Two oxygen bottles hang valve-down outside a submersible's spherical hull, and each needs a support under its shoulder; that makes two supports a year. From the hull's centre, with a 650 mm outside radius, the bottle's vertical axis is 758 mm out. The bottle is 171 mm in diameter and its hemispherical shoulder is centred 84.5 mm below the hull's centre. The valve below is 52 mm across, with an outlet reaching 35 mm from the axis, and must come past the support when the bottle is lifted out upward. Collars higher up hold the bottle sideways. It weighs 14 kg, doubled for lifting shocks, and everything is wetted by the sea.

The support only has to carry 14 × 9.81 × 2 = 275 N and let the valve through. A flat plate with a round hole does both: the shoulder centres itself in the hole and the valve hangs below.

I choose a 120 mm hole. It clears the valve's outlet and meets the shoulder 61 mm below its centre, where it slopes at about 45°, so the bottle cannot slip through. A 16 mm rim is left round it.

The inner end is cut to the hull's curve and welded there, 152 mm wide. From the bottle's axis to the hull is about 127 mm, so the root sees 35 N m over 4090 mm³, or 9 MPa. The 12.7 mm plate is therefore generous in strength, and gives a solid weld edge on the hull.

Laser-cut S355 suits a flat profile with two curved ends. It is painted, and the shoulder's contact edge needs touching up when bottles are changed.

The model, in OpenSCAD:

```openscad
// Oxygen seat. The bottle's axis is x = y = 0, and the hull's centre lies 758 mm toward -y. z points up from the plate's underside, 158 mm below that centre.

$fn = 96;

function leg(hypotenuse, other) = sqrt(pow(hypotenuse, 2) - pow(other, 2));

GAP = 0.2; // root gap of a fitted weld
T_PLATE = 12.7;
COLLAR_RIM = 16;
HULL_R = 650;
HULL_Z = 960;
AFT_Y = 2080;
OXYGEN_X = 450;
OXYGEN_Y = 2690;
OXYGEN_D = 171;
OXYGEN_Z = 790;
OXYGEN_SEAT_BORE = 120; // the bottle's shoulder stands in it

// The radius that a plate filling y to y + t must clear on the sphere about centre.
function sphere_cut(centre, y, t) =
    leg(HULL_R, max(y - centre, centre - y - t, 0)) + GAP / 2;

OXYGEN_OFF = norm([OXYGEN_X, OXYGEN_Y - AFT_Y]);
OXYGEN_SEAT_Z = OXYGEN_Z + OXYGEN_D / 2 - leg(OXYGEN_D / 2, OXYGEN_SEAT_BORE / 2);

r = OXYGEN_SEAT_BORE / 2 + COLLAR_RIM;

module seat() {
    linear_extrude(height = T_PLATE)
        difference() {
            union() {
                circle(r);
                translate([-r, -OXYGEN_OFF])
                    square([2 * r, OXYGEN_OFF]);
            }
            translate([0, -OXYGEN_OFF])
                circle(sphere_cut(HULL_Z, OXYGEN_SEAT_Z - T_PLATE, T_PLATE), $fn = 720);
            circle(d = OXYGEN_SEAT_BORE);
        }
}

seat();
```
